Middle gear of a small wheel drive, two drives per machine, so 100,000 a year. It must turn freely on a fixed 2 mm steel pin, between two bosses 9.1 mm apart. Heights run from the inner boss.

It is driven by a 12-tooth acetal pinion, module 0.5, shift +0.3, at 17.0 mm centres, from 3.8 to 8.9. It must slow that by 56:12. It drives a 45-tooth acetal gear, module 0.7, shift −0.3, at 19.95 mm centres, from 0.2 to 4.8, and slows that by 45:12. All teeth have a 20° pressure angle. The wheel on the driving pinion's shaft, 11.35 in tip radius, turns beside it from 0.8 to 3.8. Torque on this gear is 0.05 N m running and 0.13 N m at stall, at about 330 rpm. Greased and closed in; it should run quietly.

The ratios call for 56 teeth of module 0.5 and 12 of module 0.7, moulded as one piece so that no joint carries torque. Both mates are acetal, so I use nylon PA6: unlike plastics wear less on each other.

Twelve teeth would be undercut, so the pinion has a shift of +0.3 and the large gear −0.3, which also keeps the given centres. The pinion's tip radius is 5.1 mm, and it clears the neighbouring wheel by 0.5 mm. At stall its teeth carry 0.133 / 0.0042 = 32 N, about 33 MPa at the root over a 4.6 mm face.

The large gear is 3.4 mm wide and the whole is 8.7 mm long, which leaves 0.4 mm of end play. The bore is 2.08 mm. A ring-shaped recess 1.3 mm deep thins the large gear's web.

CAD program (FreeCAD, mm):

```python
"""Second gear, drawn upside down: z = 0 is the large gear's outer face, at the brief's height 8.9, and z runs toward the inner boss."""

import FreeCAD as App
import Part
from FreeCAD import Vector
from math import acos, cos, degrees, pi, radians, sin, tan


def step(at, length, angle):
    """The point that lies `length` from `at` in the direction `angle`."""
    return Vector(at[0] + length * cos(radians(angle)), at[1] + length * sin(radians(angle)), 0)


FINE, COARSE, SHIFT = 0.5, 0.7, 0.3  # modules and profile shift
SECOND_TEETH = 56
PINION_TEETH = 12


def teeth(n, module, shift, backlash=0.12):
    """Sketch of a spur gear with 20 degree involute teeth, one of them on +x."""
    pitch, alpha = module * n / 2, radians(20)
    base, root, tip = pitch * cos(alpha), pitch + module * (shift - 1.25), pitch + module * (shift + 1)
    thick = module * (pi / 2 + 2 * shift * tan(alpha)) - backlash * module
    half = lambda r: degrees(thick / (2 * pitch) + tan(alpha) - alpha - tan(acos(min(base / r, 1))) + acos(min(base / r, 1)))
    foot = max(base, root)
    at = lambda r, k, s: step((0, 0), r, 360 * k / n + s * half(r))
    edges = []
    for k in range(n):
        if foot > root:
            edges.append(Part.makeLine(at(root, k, -1), at(foot, k, -1)))
        edges.append(Part.Arc(at(foot, k, -1), at((foot + tip) / 2, k, -1), at(tip, k, -1)).toShape())
        edges.append(Part.makeLine(at(tip, k, -1), at(tip, k, 1)))
        edges.append(Part.Arc(at(tip, k, 1), at((foot + tip) / 2, k, 1), at(foot, k, 1)).toShape())
        if foot > root:
            edges.append(Part.makeLine(at(foot, k, 1), at(root, k, 1)))
        edges.append(Part.makeLine(at(root, k, 1), at(root, k + 1, -1)))
    return Part.Face(Part.Wire(edges))


GEAR_BORE = 2.08

gear = teeth(SECOND_TEETH, FINE, -SHIFT).extrude(Vector(0, 0, 3.4))
pinion = teeth(PINION_TEETH, COARSE, SHIFT).extrude(Vector(0, 0, 8.7))
gear = gear.fuse(pinion).removeSplitter()

bore = Part.makeCylinder(GEAR_BORE / 2, 8.7)
recess = Part.makeCone(11.3, 11.1, 1.3).cut(Part.makeCone(3, 3.2, 1.3))
gear = gear.cut(bore).cut(recess).removeSplitter()

result = gear
Part.show(result)
```
